Plug-in root for a drone arm with a clockwise rotor. Datum: socket mouth, x outward, z up.

- Socket: 43 mm bore, free to x -75.5. A 5 mm guide pin from above at x -34 and a 4 mm key from the left at x -40 both reach in to radius 20. Arms keyed on the right must not enter.
- Seal: O-ring 40 × 1.5.
- Nut: 58 mm inside; its 51 mm lip pulls inward at x 4.
- Arm tube: starts at x 4, bore 47 mm, narrowing 0.013 mm per mm; a 4 mm cross pin from below at x 46.
- Connector: 36.9 mm across, 12 long, at the inner end, with an M3 screw from below at x -69. Leads of 5.5, 5.5 and 3 mm pass through.

Peak thrust gives 226 N m of bending at the mouth. Rain, and frequent rigging. 120 a year.

Bending governs, and the weakest full ring is the O-ring groove: 40.4 mm across its root with a 36 mm bore, or 2,390 mm³. At about 229 N m that is 96 MPa. I use 7075, which leaves a wide margin for the thin wall under the keyways. The part is turned, then milled.

The seat is 42.9 mm across and 75 mm long, a close sliding fit. A 55.5 mm flange, 4 mm thick, fills the space between mouth and nut lip. Outside it a 60 mm taper follows the tube's bore with 0.1 mm a side for adhesive, and takes the cross pin.

The top keyway is 5.1 mm wide. The left one is 4.4 mm, too narrow for the guide pin, so the arm can't enter a quarter turn out. An arm without this left keyway stops on the key 37 mm from home. Both end well short of the O-ring groove at x -8, so the seal runs on a whole surface. The connector sits on a shoulder in a 37 mm counterbore.

CAD program (CadQuery, mm):

```python
"""Arm spigot. For a clockwise rotor."""

import cadquery as cq

ROTOR_R = 1200
MOUTH_R = 406
SOCKET_BORE = 42
SEAT_D = 43
PLUG_L, SPIGOT_BORE, FLANGE_D, FLANGE_T, BOND_L = 75, 36, 55.5, 4, 60
O_RING_AT, O_RING_ROOT, O_RING_GROOVE = -8, 40.4, 2
PIN_R = 372
PIN_D = 5
KEYWAY_W, KEYWAY_FLOOR = PIN_D + 0.1, 19.7
KEYWAY_END = PIN_R - MOUTH_R + 2
HAND_KEY_AT = -40
HAND_KEYWAY_W = 4.4
HAND_KEYWAY_END = HAND_KEY_AT + 2
CONNECTOR_L = 12
PLUG_SEAT_D = 37
PLUG_AT = CONNECTOR_L / 2 - PLUG_L
ARM_ROOT_D, ARM_TIP_D, ARM_WALL, ARM_START, ARM_END = 50, 40, 1.5, MOUTH_R + FLANGE_T, ROTOR_R - 23.5
ARM_PIN_R = 452
ARM_PIN_HOLE = 4.03
ARM_L = ARM_END - ARM_START
ARM_TAPER = (ARM_ROOT_D - ARM_TIP_D) / ARM_L
BOND_D = ARM_ROOT_D - 2 * ARM_WALL - 0.2
SPIGOT_END = FLANGE_T + BOND_L

# Half section as points of (place, radius), with the chamfers cut
OUTSIDE = [
    (-PLUG_L, (SEAT_D - 0.1) / 2 - 0.8),
    (-PLUG_L + 0.8, (SEAT_D - 0.1) / 2),
    (0, (SEAT_D - 0.1) / 2),
    (0, FLANGE_D / 2 - 0.3),
    (0.3, FLANGE_D / 2),
    (FLANGE_T - 0.3, FLANGE_D / 2),
    (FLANGE_T, FLANGE_D / 2 - 0.3),
    (FLANGE_T, BOND_D / 2),
    (SPIGOT_END - 0.6, (BOND_D - (BOND_L - 0.6) * ARM_TAPER) / 2),
    (SPIGOT_END, (BOND_D - BOND_L * ARM_TAPER) / 2 - 0.6),
]
BORE = [
    (-PLUG_L, PLUG_SEAT_D / 2 + 0.4),
    (-PLUG_L + 0.4, PLUG_SEAT_D / 2),
    (CONNECTOR_L - PLUG_L, PLUG_SEAT_D / 2),
    (CONNECTOR_L - PLUG_L, SPIGOT_BORE / 2),
    (12, SPIGOT_BORE / 2),
    (18, SOCKET_BORE / 2),
    (SPIGOT_END - 0.4, SOCKET_BORE / 2),
    (SPIGOT_END, SOCKET_BORE / 2 + 0.4),
]

spigot = (
    cq.Workplane("XZ")
    .polyline(OUTSIDE + BORE[::-1])
    .close()
    .revolve(360, (0, 0, 0), (1, 0, 0))
)

o_ring_groove = (
    cq.Workplane("YZ", origin=(O_RING_AT, 0, 0))
    .circle(SEAT_D)
    .circle(O_RING_ROOT / 2)
    .extrude(O_RING_GROOVE / 2, both=True)
)

# The keyways are slots centred on the plug end, so they run out through it
keyway = (
    cq.Workplane("XY", origin=(-PLUG_L, 0, KEYWAY_FLOOR))
    .slot2D(2 * (KEYWAY_END + PLUG_L) + KEYWAY_W, KEYWAY_W)
    .extrude(5)
)
hand_keyway = (
    cq.Workplane("XZ", origin=(-PLUG_L, KEYWAY_FLOOR, 0))
    .slot2D(2 * (HAND_KEYWAY_END + PLUG_L) + HAND_KEYWAY_W, HAND_KEYWAY_W)
    .extrude(-5)
)

spigot = spigot.cut(o_ring_groove).cut(keyway).cut(hand_keyway)

for x, d in ((PLUG_AT, 3), (ARM_PIN_R - MOUTH_R, ARM_PIN_HOLE)):
    spigot = spigot.cut(cq.Workplane("XY", origin=(x, 0, 0)).circle(d / 2).extrude(-SEAT_D))

result = spigot
```
